A lamp hangs on its cord, and this part holds the cord at each end: two per lamp, 100,000 a year. One design must suit both places. Measure from its shoulder.

At the lamp it screws into a brass neck, 15 mm across. The neck is bored to 10.2 for the first 2 mm, then threaded M10 × 1; the metal ends 12.0 down, and no core may rub on it. At the ceiling it passes through a 10.5 hole in sheet steel and is held by washers and an M10 × 1 nut, 9.3 deep in all.

The cord is three twisted 3 mm cores, 6.5 over all and 5.6 at its narrowest. An M6 × 10 nylon grub screw squeezes it from the side. Shade and lamp weigh 20 N; a hard tug on the switch chain brings 112 N. The wires behind must stay slack. Our moulds have no side slides.

Bare metal against twisted cores would need bushing, so the grip itself is insulating: flame-retardant nylon 6, injection moulded in black. The M10 stem is 12 mm long and lines the whole neck. Its thread is cut on the lathe, and the two cross holes are tapped after moulding, because the mould has no slide.

The bore is 6.8 mm at the stem's end and opens with its draft to about 7.2 at the lower screw and 7.3 at the upper. The 15 mm barrel leaves 3.9 and 3.7 mm of wall there, nearly four pitches for each M6 thread. With the screws' tips 0.5 short of the axis, 4.1 and 4.2 mm remain for a cord 5.6 thick: a squeeze of 1.5 and 1.4.

The cord swings against the bore's rim at the barrel's end, and a sharp corner would chafe it. That rim has a 1 mm radius, moulded in, and the rim at the stem's end 0.5 mm, turned when the thread is cut.

The stem's weakest section is about 21 mm², so 112 N gives 5 MPa. The cord's hold is the doubt. I estimate 95 N with one screw at 0.5 N m, which carries the shade but not the hardest tug: it falls 17 N short. So each grip takes two such screws, 5 and 13.5 mm above the shoulder, with 2.5 mm of nylon between their holes. Together they should hold about 190 N, 78 N more than the tug, and it must be tested.

The model, in CadQuery:

```python
"""Cord grip."""

import cadquery as cq

SEAT_DRAFT = 0.6
GRIP_D = 15
GRIP_H = 18.5
GRIP_SCREW_D = 6
GRIP_SCREW_Z = (5, 13.5)  # one screw alone would let the cord slip
GRIP_BORE = 6.8
GRIP_RIM_R = 1
STEM_RIM_R = 0.5
STEM_D = 10
STEM_L = 12
threaded = True

grip = (
    cq.Workplane("XY")
    .circle(GRIP_D / 2)
    .extrude(GRIP_H, taper=SEAT_DRAFT)
    .faces(">Z")
    .edges()
    .fillet(0.8)
)
stem = (
    cq.Workplane("XY", origin=(0, 0, -STEM_L))
    .circle(STEM_D / 2)
    .extrude(STEM_L, taper=0 if threaded else -SEAT_DRAFT)
)
# the bore widens upwards and runs out past the top
bore = (
    cq.Workplane("XY", origin=(0, 0, -STEM_L))
    .circle(GRIP_BORE / 2)
    .extrude(STEM_L + GRIP_H + 1, taper=-SEAT_DRAFT)
)
result = grip.union(stem).cut(bore)

# the bore's rims are rounded, so that the cord doesn't chafe
inner = cq.selectors.LengthNthSelector(0)  # the shorter edge of an end face
result = result.faces(">Z").edges(inner).fillet(GRIP_RIM_R)

if threaded:
    result = result.faces("<Z").edges(inner).fillet(STEM_RIM_R)
    screw_holes = (
        cq.Workplane("YZ")
        .pushPoints([(0, z) for z in GRIP_SCREW_Z])
        .circle(GRIP_SCREW_D / 2)
        .extrude(GRIP_D)
    )
    result = result.cut(screw_holes)
```
